- Centres an exchangeable gripper on a robot's tool flange, each time it is changed.
- Datum: the top face of the gripper's hub plate, which bolts flat against the flange.
- Above it, the flange has a recess of 100 H7, 8 mm deep.
- Below it, the plate is aluminium, 19.05 mm thick, with a 100 mm bore right through.
- Six M10 screw heads, 16 mm across, sit under the plate on a 160 mm circle.
- The part stays in the plate when the gripper is off.
- Side load in an emergency stop: about 0.9 kN.
- 24 a year.

An aluminium spigot would wear and bruise with every change, so the spigot is a separate steel ring pressed into the plate.

The lower seat is 100.08 mm, a press fit in the 100 mm bore. The upper part is 99.96 mm and slides into the flange's recess with at least 0.04 mm of play. Both are turned in one chucking, so they share an axis. The ring stands 6 mm out of the plate, which leaves 2 mm free at the bottom of the recess. The faces therefore meet before the ring does.

It goes in from below. A collar of 108 mm, 4 mm thick, stops it against the plate and keeps well inside the screw heads. The top 2 mm of the seat, which enters first, is a taper from 99.96 to 100.08 mm. A square step there would be 0.04 mm a side larger than the bore, and would shave the aluminium on its way in.

The load is slight: 900 N on 100 x 6 mm is 1.5 MPa. An 84 mm bore leaves a wall of 8 mm, and the ring can be cut from C45 tube.

The part in OpenSCAD (millimetres):

```openscad
// Centring ring.
//
// z points up to the flange, from the underside of the hub plate, where the collar stops. The plate's top face, the datum, is at z = 19.05.

$fn = 192;

T19 = 19.05;
LEAD_IN = 0.5;
PILOT_PLAY = 0.04;
FLANGE_PILOT = 100;
PILOT_L = 8;
SEAT_TAPER = 2;  // the length of the taper that leads the press seat into the plate's bore

start = -4;
top = T19 + PILOT_L - 2;
collar_r = (FLANGE_PILOT + 8) / 2;
seat_r = (FLANGE_PILOT + 0.08) / 2;
seat_end = T19 - 1;
pilot_r = (FLANGE_PILOT - PILOT_PLAY) / 2;
bore_r = (FLANGE_PILOT - 16) / 2;

// The face that the ring is revolved from. The top corner of the press seat is moved down, so that a taper runs from there to the upper part.
module ring_section() {
    polygon([
        // outside
        [collar_r - LEAD_IN, start],
        [collar_r, start + LEAD_IN],
        [collar_r, -LEAD_IN],
        [collar_r - LEAD_IN, 0],
        [seat_r, 0],
        [seat_r, seat_end - SEAT_TAPER],
        [pilot_r, seat_end],
        [pilot_r, top - LEAD_IN],
        [pilot_r - LEAD_IN, top],
        // bore
        [bore_r + LEAD_IN, top],
        [bore_r, top - LEAD_IN],
        [bore_r, start + LEAD_IN],
        [bore_r + LEAD_IN, start]
    ]);
}

rotate_extrude() ring_section();
```
